- Job: the bottom plate of a riser that carries a take-out robot on a press platen.
- Datum: middle of the plate, x along the robot's long beam.
- Below: a flat platen with eight M20 threads at x ±60 and ±195, y ±60. Cap screws enter from above; their heads are 30 mm across.
- Above: a 12 mm upright steel web along y = 0, 460 mm long, and four 12 mm steel ribs at x ±122, reaching from the web to y ±94.
- Load: about 360 kg, with tipping moments of about 3.5 kN m along x and 1.1 kN m along y, reversing in part with every cycle.
- Must sit flat on the platen after the riser is joined up.
- Indoors, oil mist. 300 a year.

The plate must spread a tipping load over eight screws and be joined to a steel web and ribs, so it is laser-cut S235, which welds well.

Together the moments load the worst outer screw with 3,500 × 0.195 / 0.1665 + 1,100 / (8 × 0.06) = 6.4 kN. That screw stands 54 mm from the web's face. Its load spreads 54 mm inward along the web, but only 35 mm outward, where the web ends. Taking that strip, 89 mm wide, an 18 mm plate sees 6,400 × 54 / (89 × 18² / 6) = 72 N/mm². That leaves it stiff enough to be faced underneath after welding, when the seams have pulled it out of flat. It is cut from 20 mm plate, so that 18 mm remain after facing. The faced side stays bare.

Length is 470 mm, which leaves 5 mm beyond each end of the web for the seam. Width is 195 mm, 3.5 mm beyond the ribs. The eight holes are 22 mm, giving 2 mm of play on the platen's threads. Corners have a 5 mm radius.

CAD program (build123d, mm):

```python
"""Riser foot."""

from collections import namedtuple
from build123d import *

X, Y, Z = Vector(1, 0, 0), Vector(0, 1, 0), Vector(0, 0, 1)
BOTH = (-1, 1)
CUT = Mode.SUBTRACT
Thread = namedtuple("Thread", "pitch clear sink head key")
M = {3: Thread(0.5, 3.4, 6.5, 5.5, 2.5), 4: Thread(0.7, 4.5, 8.5, 7, 3), 5: Thread(0.8, 5.5, 9.5, 8.5, 4), 6: Thread(1, 6.6, 11, 10, 5),
     8: Thread(1.25, 9, 15, 13, 6), 10: Thread(1.5, 11, 18, 16, 8), 12: Thread(1.75, 13.5, 20, 18, 10), 16: Thread(2, 17.5, 26, 24, 14),
     20: Thread(2.5, 22, 33, 30, 17)}
PLATE_W = 195
RISER_FOOT_L = 470
RISER_T = 18
PLATEN_BOLTS = [(x, 60 * s) for x in (-195, -60, 60, 195) for s in BOTH]


def about(size, middle=0):
    return middle - size / 2, middle + size / 2


def facing(points, way):
    return [Plane(origin=point, z_dir=way).location for point in points]


def boss(points, way, d, length, mode=Mode.ADD):
    with Locations(*facing(points, way)):
        Cylinder(d / 2, length, align=(Align.CENTER, Align.CENTER, Align.MIN), mode=mode)


def drill(points, way, d, depth):
    """Holes into a face that looks along way."""
    boss(points, -way, d, depth, CUT)


def clear(points, way, size, depth, sink=0):
    """Clearance holes, counterbored by sink."""
    drill(points, way, M[size].clear, depth)
    if sink:
        drill(points, way, M[size].sink, sink)


def outline(corners):
    """A sketch from corners (u, v) or (u, v, radius)."""
    if sum(a[0] * b[1] - a[1] * b[0] for a, b in zip(corners, corners[1:] + corners[:1])) < 0:
        corners = corners[::-1]
    with BuildSketch() as sketch:
        Polygon(*[corner[:2] for corner in corners], align=None)
        for u, v, radius in [corner for corner in corners if len(corner) == 3]:
            fillet(sketch.vertices().sort_by_distance((u, v, 0))[0], radius)
    return sketch.sketch


def oblong(u, v, radius=0):
    return [(a, b, radius)[:3 if radius else 2] for a, b in ((u[0], v[0]), (u[1], v[0]), (u[1], v[1]), (u[0], v[1]))]


def prism(axis, ends, shape, mode=Mode.ADD):
    """Extrudes corners or a sketch along an axis. The sketch's axes are y, z along "x"; x, z along "y"; x, y along "z"."""
    sketch, low = outline(shape) if isinstance(shape, list) else shape, min(ends)
    plane, way = {"x": (Plane.YZ.offset(low), X), "y": (Plane.XZ.offset(-low), Y), "z": (Plane.XY.offset(low), Z)}[axis]
    extrude(sketch.moved(plane.location), max(ends) - low, dir=way, mode=mode)


def level(places, z):
    return [(x, y, z) for x, y in places]


with BuildPart() as foot:
    prism("z", (0, RISER_T), oblong(about(RISER_FOOT_L), about(PLATE_W), 5))
    clear(level(PLATEN_BOLTS, 0), -Z, 20, RISER_T)

result = foot.part
```
